Inside a brake piston, this part passes the parking spindle's 25 kN, rarely 37 kN, to the piston, and must spin forward along the spindle by itself, by up to 21.5 mm, as the pads wear. Measured from where the piston's inner cone begins, at 33 mm diameter, the cone narrows forward at 20° a side for 8.5 mm and ends in a 9.5 mm pocket 7 mm deep, vented at its end. The spindle has a 12 mm thread with eight starts and 16 mm lead; wound fully in, it reaches from 30 mm behind to 3 mm ahead. A needle bearing of 20 mm bore and 35 mm outside pushes forward with 89 N from 1.5 mm behind. More than 22.9 mm behind, only an 18 mm bore is free. Fluid at up to 160 bar surrounds it, must not reach the vent, and must leave no trapped air. We build 20,000 a year.

Under thrust the nut must stay put, and its cone sees to that. At a friction of 0.12 the cone holds 5.2 N mm for each newton, while the thread can make only 2.5.

I head it cold from 23MnB4, turn and thread it, and phosphate it against galling. The thread fills the first 18 mm, in a 16.5 mm tail that slips into the 18 mm bore behind. Around the thread 93 mm² of steel sees about 400 MPa at 37 kN, to be tested. A 19.9 mm shank passes through the bearing, and a 32 mm flange takes its push.

The nose carries an O-ring in a 6 mm groove, squeezed 12.5% in the pocket. With the vent ahead of it, 160 bar presses the nut into the cone with 1.1 kN, so it can't turn while the brake is stretched. Six 2 mm holes, four through the shank and two through the cone's face, let the air out.

The model, in CadQuery:

```python
"""Adjuster nut. z runs forward from its rear end, and the piston's cone begins at z = 34.

Places named _Y count from a point 75.5 mm behind the cone's beginning.
"""

import math
import cadquery as cq

POINT = 118
PISTON_CLIP = dict(groove=37, slot=1.6, thick=1.5, lug=5.4, width=3.4, gap=6.8, margin=3)  # DIN 472 35 x 1.5
RACE_T, NEEDLE_T = 1, 2  # AS washers and AXK needle cages
LEAD = 16
STARTS = 8
THREAD_DEPTH = 1.2
THREAD_TIP = 0.75
THREAD_ANGLE = 30
PISTON_Y = 38
PISTON_CLIP_Z = 27.5
CONE_Z = 37.5
CONE_D = 33
CONE_ANGLE = 20
WAVE = (27.8, 34.6, 0.46, 2)  # inside, outside, thickness, working height
STACK_Y = PISTON_Y + PISTON_CLIP_Z + PISTON_CLIP["thick"]
NUT_Y, NUT_FACE, NUT_L, NUT_BORE, NUT_DEPTH, NUT_THREAD, RELIEF_D, RELIEF_END = 41.5, 42, 48.5, 10, 39.5, 18, 12.6, 38.5
TAIL, SHANK_D, FLANGE_D, NUT_NOSE_D = (16.5, 17), 19.9, 32, 9.44
FLANGE_Z = STACK_Y + 3 * RACE_T + WAVE[3] + NEEDLE_T - NUT_Y
NUT_GLAND = (44, 2.7, 6)
AIR_D, AIR_Z, AIR_DEPTH = 2, 21, 5  # four holes across the relief and two through the cone's face let the air out


def lean(height, angle):
    return abs(height) * math.tan(math.radians(angle))


def turned(profile):
    """A profile of (radius, z) revolved about z."""
    return cq.Workplane("XZ").polyline(profile).close().revolve(360, (0, 0, 0), (0, 1, 0))


def drilled(d, depth):
    """A hole down from z = 0 that ends in the drill's point."""
    return turned([(0, 0), (d / 2, 0), (d / 2, -depth), (0, -depth - lean(d / 2, 90 - POINT / 2))])


def thread_grooves(crest_r, way, start, end):
    """Single turns of a groove that goes in (-1) or out (1) from the crest, one at each pitch."""
    root_r, mouth_r = crest_r + way * THREAD_DEPTH, crest_r - way * 0.2
    half = THREAD_TIP / 2 + lean(THREAD_DEPTH + 0.2, THREAD_ANGLE / 2)
    turn = (
        cq.Workplane("XZ")
        .polyline([(root_r, -THREAD_TIP / 2), (root_r, THREAD_TIP / 2), (mouth_r, half), (mouth_r, -half)])
        .close()
        .sweep(cq.Wire.makeHelix(LEAD, LEAD, crest_r), isFrenet=True)
    )
    return [turn.translate((0, 0, z)) for z in range(start, end, LEAD // STARTS)]


def cone_r(y):
    """Radius of the friction cone between nut and piston."""
    return CONE_D / 2 - lean(y - PISTON_Y - CONE_Z, CONE_ANGLE)


NUT_CONE = [(FLANGE_D / 2, PISTON_Y + CONE_Z - NUT_Y + lean((CONE_D - FLANGE_D) / 2, 90 - CONE_ANGLE)), (cone_r(NUT_Y + NUT_FACE), NUT_FACE)]
NUT_REAR = [(TAIL[0] / 2 - 0.5, 0), (TAIL[0] / 2, 0.5), (TAIL[0] / 2, TAIL[1]), (SHANK_D / 2, TAIL[1] + 1), (SHANK_D / 2, FLANGE_Z), (FLANGE_D / 2, FLANGE_Z)]
NUT_NOSE = [(NUT_NOSE_D / 2, NUT_FACE), (NUT_NOSE_D / 2, NUT_L - 0.5), (NUT_NOSE_D / 2 - 0.5, NUT_L)]
NUT_INSIDE = [(NUT_BORE / 2, NUT_DEPTH), (NUT_BORE / 2, RELIEF_END), (RELIEF_D / 2, RELIEF_END), (RELIEF_D / 2, NUT_THREAD), (NUT_BORE / 2, NUT_THREAD), (NUT_BORE / 2, 1.3), (RELIEF_D / 2, 0)]

part = turned(NUT_REAR + NUT_CONE + NUT_NOSE + [(0, NUT_L), (0, NUT_DEPTH)] + NUT_INSIDE)

gland = (
    cq.Workplane("XY", origin=(0, 0, NUT_GLAND[0]))
    .circle(SHANK_D / 2)
    .circle(NUT_GLAND[2] / 2)
    .extrude(NUT_GLAND[1])
)
part = part.cut(gland)

for groove in thread_grooves(NUT_BORE / 2, 1, -LEAD, NUT_THREAD + 1):
    part = part.cut(groove)

air_hole = drilled(AIR_D, AIR_DEPTH)
cross_hole = air_hole.rotate((0, 0, 0), (0, 1, 0), 90).translate((SHANK_D / 2, 0, AIR_Z))
for a in range(0, 360, 90):
    part = part.cut(cross_hole.rotate((0, 0, 0), (0, 0, 1), a))
for side in (-1, 1):
    part = part.cut(air_hole.translate((side * RELIEF_D / 2, 0, NUT_FACE)))

result = part
```
